We need a closure for the lower end of a 40 mm air cylinder. Measure upward from the top of the retaining ring it rests on, which is 37.5 mm inside. The housing is 42 mm in diameter up to 0.1 mm, narrows evenly to 41 mm at 1.6 mm, and stays 41 mm up to 8.7 mm. An air drilling opens in the wall from 5.5 mm upward and must stay clear.

The closure goes in from below and seals with a 38.5 x 1.5 mm O-ring. It must not slide up into the cylinder when there is no pressure. Pressure is 1.0 MPa, 1.5 MPa at proof, and a piston's bumper lands on the inner face between 27 and 33 mm diameter. Yearly need: 5,000.

A plain disc does the job, turned from 6061-T6 bar. It is 5.4 mm thick, which stops 0.1 mm short of the air drilling. As a disc supported at its edge it sees about 27 MPa at proof pressure.

The body is 40.92 mm across, an easy fit in the 41 mm seat. At the lower end it flares to a 41.8 mm rim. The rim meets the housing's cone and stops the plug from going further in, and it also gives the retaining ring about 2 mm of overlap to bear on.

The O-ring groove is 2 mm wide with a floor at 38.6 mm. That leaves 1.2 mm for the 1.5 mm cord, a squeeze of a fifth. The inner face is flat for the bumper.

The part in CadQuery (millimetres):

```python
"""Bottom plug."""

import cadquery as cq

EDGE = 0.3
SEAL_LEAD = 1.5  # length of the housing's cone that the seal passes, 0.5 deep
PILOT_PLAY = 0.08
GLAND_DEPTH = 1.2
GLAND_W = 2
MOUTH_D = 42
PLUG_SEAT_D = 41
PLUG_D = PLUG_SEAT_D - PILOT_PLAY
PLUG_T, PLUG_GLAND_Z = 5.4, 2.2
PLUG_RIM_D, PLUG_RIM_H = 41.8, 0.3
PLUG_FLARE_TOP = PLUG_RIM_H + SEAL_LEAD * (PLUG_RIM_D - PLUG_D) / (MOUTH_D - PLUG_SEAT_D)

groove = (
    cq.Workplane("XY", origin=(0, 0, PLUG_GLAND_Z))
    .circle(PLUG_SEAT_D / 2)
    .circle(PLUG_SEAT_D / 2 - GLAND_DEPTH)
    .extrude(GLAND_W)
)

plug = (
    cq.Workplane("XZ")
    .polyline([
        (0, 0),
        (PLUG_RIM_D / 2, 0),
        (PLUG_RIM_D / 2, PLUG_RIM_H),
        (PLUG_D / 2, PLUG_FLARE_TOP),
        (PLUG_D / 2, PLUG_T),
        (0, PLUG_T),
    ])
    .close()
    .revolve(360, (0, 0, 0), (0, 1, 0))
    .faces(">Z")
    .edges()
    .chamfer(EDGE)
    .cut(groove)
)

result = plug
```
